- One of three outside contacts through which a mobile robot charges at its dock.
- The robot's cover here is an upright cylinder, 250 mm outside radius and 3 mm thick.
- Contact heights are 26 mm apart; neighbours must stay at least 5 mm clear of each other.
- The cover has two upright slots for each contact, 2 mm wide and 21 mm high, 60.6 mm either side of the middle and running straight back.
- The dock's sprung contact rubs on it at every docking, up to 40 mm off centre.
- Up to 30 V DC and 6 A. The wire inside ends in a 6.3 × 0.8 mm push-on receptacle.
- Floors and air are damp with disinfectant.
- Needed: 900 a year.

A strip 122 mm wide covers the 40 mm parking error on both sides. At 19 mm high it leaves 7 mm to its neighbours.

I cut it from 0.8 mm brass, because that is the thickness of the push-on receptacle: the strip's own end becomes the terminal, with no rivet or solder joint. Beside the terminal's latching hole the section is 3.6 mm², ample for 6 A.

The strip is rolled to the cover's 250 mm radius and lies flat on it with adhesive. Both ends turn in with a 1 mm inside radius and run parallel, so the contact slides straight into its two slots. The adhesive takes the shear when the dock rubs, and the ends catch the strip if it slips. They reach about 4 mm past the cover's inside; one then narrows to the terminal, 9 mm long. On a plain blade the receptacle starts hard and only friction holds it, so the tip has 1 mm bevels at its two corners, and the blade a 1.8 mm latching hole on its middle line, 4.5 mm from the tip. Nickel plating, 10 µm, protects the brass from disinfectant and wear.

The part in CadQuery (millimetres):

```python
"""Charging contact. A strip rolled to the cover; its ends turn in through the cover, one as a spade.

The origin is on the cover's axis, at the strip's middle height; z is up, and the strip faces -x.
"""

import cadquery as cq

BASE_R = 250
CONTACT_HALF = 61
CONTACT_H = 19
CONTACT_T = 0.8
CONTACT_BEND_R = 1
CONTACT_TAB_X = 235
SPADE_W, SPADE_L = 6.3, 9  # width and thickness as a DIN 46244 tab 6.3 x 0.8
SPADE_BEVEL = 1
SPADE_HOLE_D, SPADE_HOLE_IN = 1.8, 4.5  # latching hole, and its distance from the tip


def side(grow):
    block = (
        cq.Workplane("XY", origin=(SPADE_L - CONTACT_TAB_X - BASE_R, 0, 0))
        .box(BASE_R, 2 * (CONTACT_HALF - CONTACT_T + grow), CONTACT_H, centered=(False, True, True))
    )
    return (
        cq.Workplane("XY")
        .circle(BASE_R + grow)
        .extrude(CONTACT_H / 2, both=True)
        .intersect(block)
        .edges("|Z")
        .edges("<X")
        .fillet(CONTACT_BEND_R + grow)
    )


around_spade = (
    cq.Workplane("YZ", origin=(-CONTACT_TAB_X, 0, 0))
    .rect(3 * CONTACT_HALF, 2 * CONTACT_H)
    .moveTo(CONTACT_HALF, 0)
    .rect(4 * CONTACT_T, SPADE_W)
    .extrude(2 * SPADE_L)
)

spade_hole = (
    cq.Workplane("XZ", origin=(SPADE_L - CONTACT_TAB_X - SPADE_HOLE_IN, CONTACT_HALF, 0))
    .circle(SPADE_HOLE_D / 2)
    .extrude(2 * CONTACT_T, both=True)
)

contact = (
    side(CONTACT_T)
    .cut(side(0))
    .cut(around_spade)
    .edges("|Y")
    .edges(">X")
    .chamfer(SPADE_BEVEL)  # the tip's two corners
    .cut(spade_hole)
)

result = contact
```
